A prosthetic thumb's outer shell also carries its end joint. It is made in two halves that meet in the plane x = 0; this is the right one.

Datum: the thumb's pivot; x outward, y to the back, z to the tip (mm).
- Metal frame inside: side face at x = 6.5, with 2 mm dowel holes 3.8 deep at y/z = 0.1/44.9 and −9.3/27.8, and an M2 thread at 0.1/41.1. The dowels are 6 long.
- Drive: gears up to z = 50.5; a 12 mm motor at y = 5.
- Link: 1.5 thick, outer face at x = 8.95 up to z = 55, then stepping in to x = 0 and on to the tip.
- End joint: 4 mm sleeve, 14 long, at y = −2.8, z = 78, with a screw head of 4.7 at each end. The tip's lug is 9 wide.
- A rubber cover grips the outside up to z = 37.5.
- Load: 34 N at the tip's pad, z = 93.
- Whole thumb at most 25 wide; 300 a year.

The shell is skin and structure at once, with bosses inside and a tapering outside. PA12 printed from powder makes that in one piece, and two halves let it close round a finished drive.

The wall is 1.4 mm. Beside the drive the half is about 11 mm deep, which leaves the link about 0.5 mm of air. Past the gears it narrows to 8.5 mm, and an opening lets the link through to the tip.

The pad's 34 N acts about 57 mm beyond the dowels' middle: 1.9 N m. It also acts 15 mm beyond the end joint, where the link keeps the tip from bending back on a lever of 9.2 mm. The link so pulls with 55 N, which the joint passes to the shell, and adds 0.13 N m. That makes 2.1 N m, shared by two halves. On dowels 19.5 mm apart that is some 53 N each; with the push and the pull themselves it is up to 70 N, or about 16 MPa in the nylon. So the dowels take the grip and the single M2 screw only holds the half on. Bosses bring the material to the frame's face at x = 6.5.

At the end joint a cheek stands 4.75 mm from the middle, 0.25 mm clear of the lug. Its bore prints at 3.6 mm and is reamed to 4; a 5.4 mm recess takes the screw head. A shallow groove at z = 38 marks where the rubber cover ends.

CAD program (CadQuery, mm):

```python
"""Thumb housing right."""

import math
import cadquery as cq

REAM_STOCK = 0.4

FORK_W = 9
ROOT_W = 16.6
SIDE_PLAY = 0.25
PIVOT_D = 4
PIN_D = 2
SLEEVE_L = 14
HOUSING_W = 13
THUMB_JOINT = (-2.8, 78)
THUMB_DRIVE = (-5.5, 39)
THUMB_WALL = 1.4
THUMB_HOUSING = [
    (25, -10.8, 10.8, -14.6, 12.7, 3, 2.4),
    (36, -11, 11, -15, 12.8, 2.7, 2.4),
    (45, -11.5, 11.5, -15, 12.7, 2.8, 2.4),
    (52, -11.4, 11.4, -14.6, 12, 3, 2.4),
    (58, -10.4, 10.4, -13.9, 8.6, 2.9, 2.3),
    (68, -8.5, 8.5, -13.1, 4.8, 2.8, 2.6),
    (85, -8.4, 8.4, -13, 4, 4, 4),
]
THUMB_SEAM = 38
SEAM_W = 0.7
SEAM_DEPTH = 0.4


def belt(*wheels):
    """A side view (y, z) inside a belt laid anticlockwise round wheels (u, v, radius); a negative radius lies outside it."""
    normals = []
    for a, b in zip(wheels, wheels[1:] + wheels[:1]):
        normals.append(math.atan2(b[1] - a[1], b[0] - a[0]) - math.acos((a[2] - b[2]) / math.dist(a[:2], b[:2])))
    outline = cq.Workplane("YZ")
    for k, (u, v, r) in enumerate(wheels):
        wrap = (normals[k] - normals[k - 1]) % math.copysign(math.tau, r)
        angles = [normals[k - 1] + wrap * f for f in ((0, 0.5, 1) if r else (0,))]
        ends = [(u + r * math.cos(t), v + r * math.sin(t)) for t in angles]
        outline = outline.lineTo(*ends[0]) if k else outline.moveTo(*ends[0])
        if r:
            outline = outline.threePointArc(ends[1], ends[2])
    return outline.close()


def post(x, points, d, length):
    """Cylinders along +x from x, at points (y, z)."""
    return cq.Workplane("YZ", origin=(x, 0, 0)).pushPoints(points).circle(d / 2).extrude(length)


def running(lengths):
    """The distance covered before each length, and after the last."""
    marks = [0]
    for length in lengths:
        marks.append(marks[-1] + length)
    return marks


def last_mark(marks, s):
    """The index of the last mark that is not beyond s."""
    return sum(mark <= s for mark in marks) - 1


def rim(row):
    """The four quarters of a row's outline as close points, from +x round the back."""
    z, x0, x1, y0, y1, front, back = row
    quarters = []
    for q in range(4):
        n, points = (back, back, front, front)[q], []
        for k in range(61):
            angle = math.radians(90 * q + 1.5 * k)
            c, s = math.cos(angle), math.sin(angle)
            r = (abs(c) ** n + abs(s) ** n) ** (-1 / n)
            points.append(cq.Vector((x0 + x1 + (x1 - x0) * r * c) / 2, (y0 + y1 + (y1 - y0) * r * s) / 2, z))
        quarters.append(points)
    return quarters


def spaced(points, count):
    run = running((b - a).Length for a, b in zip(points, points[1:]))
    spots = [(last_mark(run, s := run[-1] * k / count), s) for k in range(count)]
    return [points[i] + (points[i + 1] - points[i]) * ((s - run[i]) / (run[i + 1] - run[i])) for i, s in spots]


def section(row, count):
    points = [p for quarter in rim(row) for p in spaced(quarter, count)]
    edge = cq.Edge.makeSpline(points[2:] + points[:2], periodic=True, parameters=list(range(len(points) + 1)))
    return cq.Wire.assembleEdges([edge])


def between(rows, marks, s):
    """The row at s, on curves that pass through the given rows and never overshoot them."""
    rates = [[(v - u) / (q - p) for u, v in zip(a, b)] for a, b, p, q in zip(rows, rows[1:], marks, marks[1:])]
    slopes = [rates[0], *([2 * p * q / (p + q) if p * q > 0 else 0 for p, q in zip(a, b)] for a, b in zip(rates, rates[1:])), rates[-1]]
    k = min(max(last_mark(marks, s), 0), len(rows) - 2)
    h = marks[k + 1] - marks[k]
    t = (s - marks[k]) / h
    return [(1 + 2 * t) * (1 - t) ** 2 * a + t * (1 - t) ** 2 * h * p + t * t * (3 - 2 * t) * b + t * t * (t - 1) * h * q
            for a, b, p, q in zip(rows[k], rows[k + 1], slopes[k], slopes[k + 1])]


def body(rows, wall=0.0, count=4, steps=16):
    """A smooth solid along z. With wall: the room inside it, which runs 1 past each open end."""
    if wall:
        near = [(rows[max(k - 1, 0)], rows[min(k + 1, len(rows) - 1)]) for k in range(len(rows))]
        rows = [[r[0], *(r[i] - (-1) ** i * wall * math.hypot(1, (b[i] - a[i]) / (b[0] - a[0])) for i in range(1, 5)), *r[5:]]
                for r, (a, b) in zip(rows, near)]
    marks = running(math.hypot(b[0] - a[0], max(abs(b[i] - a[i]) for i in range(1, 5))) for a, b in zip(rows, rows[1:]))
    start, end = -bool(wall), marks[-1] + bool(wall)
    even = [between(rows, marks, start + (end - start) * k / steps) for k in range(steps + 1)]
    return cq.Solid.makeLoft([section(row, count) for row in even])


def thumb_skin(wall=0.0):
    return cq.Workplane(obj=body(THUMB_HOUSING, wall))


FRAME_SCREW, FRAME_SCREW_SEAT = (5.6, -2.1), 9
FRAME_DOWELS, FRAME_DOWEL_DEPTH = [(5.6, -5.9), (-3.8, 11.2)], 3.8  # they take the grip's moment from the housing


def on_thumb(point):
    """A point (y, z) of the thumb's actuator, in the thumb's frame."""
    return THUMB_DRIVE[0] + point[0], THUMB_DRIVE[1] - point[1]


screw = on_thumb(FRAME_SCREW)
dowels = [on_thumb(at) for at in FRAME_DOWELS]

# the room inside, less the bosses for the frame's screw and dowels
room = (
    thumb_skin(THUMB_WALL)
    .cut(cq.Workplane("XY", origin=(0, 0, 69.5)).rect(30, 40).extrude(20.5))
    .cut(post(HOUSING_W / 2, [screw], 5.6, 8))
    .cut(post(HOUSING_W / 2, dowels, 4.8, 8))
)

# the half of the housing at x > 0
side = belt((-20, 24, 0), (-3, 24, 0), (3, 33.5, 0), (18, 33.5, 0), (18, 50, 0),
            (*THUMB_JOINT, 5), (-13.5, 74, -5.5), (-20, 66, 0)).extrude(15)
part = thumb_skin().intersect(side).cut(room)

# the fork's gap, with a rounded slot below it
gap = FORK_W / 2 + SIDE_PLAY
part = (
    part
    .cut(cq.Workplane("XY", origin=(0, 0, 69)).rect(2 * gap, 40).extrude(21))
    .cut(cq.Workplane("XZ").center(0, 69).slot2D(12, 6, 90).extrude(20, both=True))
)

# the frame's screw and the pivot's sleeve
part = (
    part
    .cut(post(0, [screw], 2.4, 15))
    .cut(post(FRAME_SCREW_SEAT, [screw], 4.2, 5))
    .cut(post(SLEEVE_L / 2, [THUMB_JOINT], 5.4, 3))
)

# The ring of a sculpted body that a seam at that height takes away.
ring = (
    cq.Workplane("XY", origin=(0, 0, THUMB_SEAM))
    .box(120, 120, SEAM_W)
    .cut(thumb_skin(SEAM_DEPTH))
)
part = part.cut(ring)

# sintered holes for the pivot and the dowels
part = (
    part
    .cut(post(ROOT_W / 2 - 4, [THUMB_JOINT], PIVOT_D - REAM_STOCK, 5))
    .cut(post(HOUSING_W / 2 - 1, dowels, PIN_D - REAM_STOCK, 6.1 - FRAME_DOWEL_DEPTH + 1))
)

result = part
```
